The inner rings of a milling spindle's front bearings are clamped on the shaft from the tool end. The clamping part turns with the shaft at 25,000 rpm, in both directions, and is braked hard by the inverter. Apart from the tool nose, it is the only turning face that can be reached on the finished spindle, so the last balance correction is made here.

- Shaft thread: M35 x 1.5.
- It presses on a sealing ring, 54 mm across. From that ring forward, 8.5 mm of length is free before a spanner's path begins.
- It turns inside a fixed cover with a 47.6 mm bore. The bearings' carrier and this cover go on after it is tightened and secured, and come off before it is loosened.
- It must be tightened from the front, stay put, and come off again without harm to the thread.
- Chips and splashes reach its front face.
- Yearly need: 200.

Only a round nut turns inside a close bore, so this one is 47 mm across, which leaves 0.3 mm to the cover and helps to keep chips out. At 8 mm long it stays clear of the spanner. It is turned from 42CrMo4 and blackened, with its clamping face ground square to the thread.

With no room for flats, the front face has four holes for a pin spanner, 3 mm across and 4 mm deep.

Reversing and braking could loosen it. An M4 hole therefore runs right across at mid-length, for two opposite lock screws. With brass tips they grip the shaft's thread without marking it, and being opposite they keep the balance.

Four M3 threads, 4.5 mm deep, lie on the same 41 mm circle as the pin holes, 22.5 degrees from them. Small set screws in them trim the balance of the finished spindle from outside. They have nothing to tighten against, and one that crept out at full speed would fly off at 54 m/s, so each is fitted with medium-strength thread locker, which a key can still undo. Blackening leaves the threads oily, so they are degreased first, and the locker cures before the spindle runs again.

CAD program (OpenSCAD, mm):

```openscad
// Front locknut.

$fn = 96;
eps = 0.01;

M3 = [3, 0.5];
M4 = [4, 0.7];
FRONT_THREAD = [35, 1.5];
EDGE = 0.5;
FRONT_BORE = 35;
NUT_T = 8;
FRONT_NUT_D = 47;
PIN_HOLE_D = 3;
PIN_HOLE_DEPTH = 4;
PIN_HOLES = 4;
TRIM_HOLES = 4;
TRIM_TAP = 4.5;

// Places its children evenly round a circle, the first at angle start.
module polar(radius, count, start) {
    for (i = [0 : count - 1])
        rotate([0, 0, start + i * 360 / count])
            translate([radius, 0, 0])
                children();
}

// A blind hole up into the face at z = 0.
module hole(d, depth) {
    translate([0, 0, -eps])
        cylinder(d = d, h = depth + eps);
}

// A blind thread with its tap drill three pitches deeper.
module tapped(thread, depth) {
    d = thread[0];
    pitch = thread[1];
    hole(d, depth);
    hole(d - pitch, depth + 3 * pitch);
}

// A round nut with holes for a pin spanner in its face at z = 0, tapped across for two lock screws
module locknut(thread, outside) {
    difference() {
        rotate_extrude()
            polygon([
                [thread[0] / 2, 0],
                [outside / 2 - EDGE, 0],
                [outside / 2, EDGE],
                [outside / 2, NUT_T],
                [thread[0] / 2, NUT_T]
            ]);
        polar((thread[0] + outside) / 4, PIN_HOLES, 45)
            hole(PIN_HOLE_D, PIN_HOLE_DEPTH);
        translate([0, 0, NUT_T / 2])
            rotate([0, 90, 0])
                cylinder(d = M4[0], h = outside + 2, center = true);
    }
}

difference() {
    locknut(FRONT_THREAD, FRONT_NUT_D);
    // for set screws, fitted with thread locker, that trim the balance of the finished spindle
    polar((FRONT_BORE + FRONT_NUT_D) / 4, TRIM_HOLES, 22.5)
        tapped(M3, TRIM_TAP);
}
```
